- Carries the code disc of a motor's encoder and is turned by a coupling.
- Datum: the spindle's front face, which meets the coupling.
- Coupling: a tongue 17 mm long and 3 mm high, sprung to fit a slot 3 mm wide. It slides a little at every turn and is pushed in from the front.
- Two ball bearings, 8 x 16 x 5 mm, from 6 to 16.2 mm. Their inner rings are bonded on.
- A disc hub with an 8 mm bore, 5.5 mm long, is bonded on behind them.
- 3,000 rpm; torque up to about 23 N mm.
- The disc's tracks must run true to a few thousandths of a millimetre once it has been centred.
- 6,000 needed a year.

The loads are tiny, so fits and wear decide the shape. It is turned from 303 stainless, which cuts cleanly and needs no plating that would eat into the glue gaps.

The head is 18 mm in diameter, so the 17 mm tongue bears over its whole length. It is 5 mm long, with a slot 3 mm wide and 3.2 mm deep. That leaves 1.8 mm of metal under the slot, and the tongue cannot touch bottom. The slot's mouth is chamfered by 0.5 mm to lead the tongue in.

A 10 mm shoulder, 1 mm long, meets only the first bearing's inner ring and keeps the wide head off the outer one. From there the stem is 7.97 mm, leaving 0.03 mm for glue under both bearings and the hub. One plain diameter serves all three, and the spindle ends flush with the hub at 21.7 mm.

The model, in CadQuery:

```python
"""Encoder spindle."""

import cadquery as cq

LEAD_IN = 0.5
SLIP = 0.03  # glue gap, taken off the stem's diameter
HOUSING_AT, HOUSING_L = 15, 87
COUPLING_D, TAIL_AT, SLOT_W, SLOT_DEPTH = 18, 111, 3, 3.2
REAR_AT = HOUSING_AT + HOUSING_L
REAR_T = 3
ENCODER_AT = REAR_AT + REAR_T
SMALL_BEARING = (8, 16, 5)
SMALL_BEARING_Z = 15.8
OLDHAM_T = 3
OLDHAM_PLAY = 0.8
SPINDLE_AT = TAIL_AT + OLDHAM_T + OLDHAM_PLAY
SPINDLE_HEAD, SPINDLE_SHOULDER_D, SPINDLE_L = 5, 10, 21.7

SPINDLE_SEAT = ENCODER_AT + SMALL_BEARING_Z - SPINDLE_AT
SPINDLE_R = (SMALL_BEARING[0] - SLIP) / 2  # bearings and hub are bonded on
SPINDLE_CONTOUR = [(SPINDLE_R - 0.3, SPINDLE_L), (SPINDLE_R, SPINDLE_L - 0.3), (SPINDLE_R, SPINDLE_SEAT), (SPINDLE_SHOULDER_D / 2, SPINDLE_SEAT), (SPINDLE_SHOULDER_D / 2, SPINDLE_HEAD),
                   (COUPLING_D / 2 - 0.3, SPINDLE_HEAD), (COUPLING_D / 2, SPINDLE_HEAD - 0.3), (COUPLING_D / 2, 0)]

spindle = (
    cq.Workplane("XZ")
    .polyline([(0, 0), *reversed(SPINDLE_CONTOUR), (0, SPINDLE_L)])
    .close()
    .revolve(360, (0, 0, 0), (0, 1, 0))
    .cut(cq.Workplane("XY").box(SLOT_W, 2 * COUPLING_D, SLOT_DEPTH, centered=(True, True, False)))
    .edges("|Y")
    .edges("<Z")
    .chamfer(LEAD_IN)
)

result = spindle
```
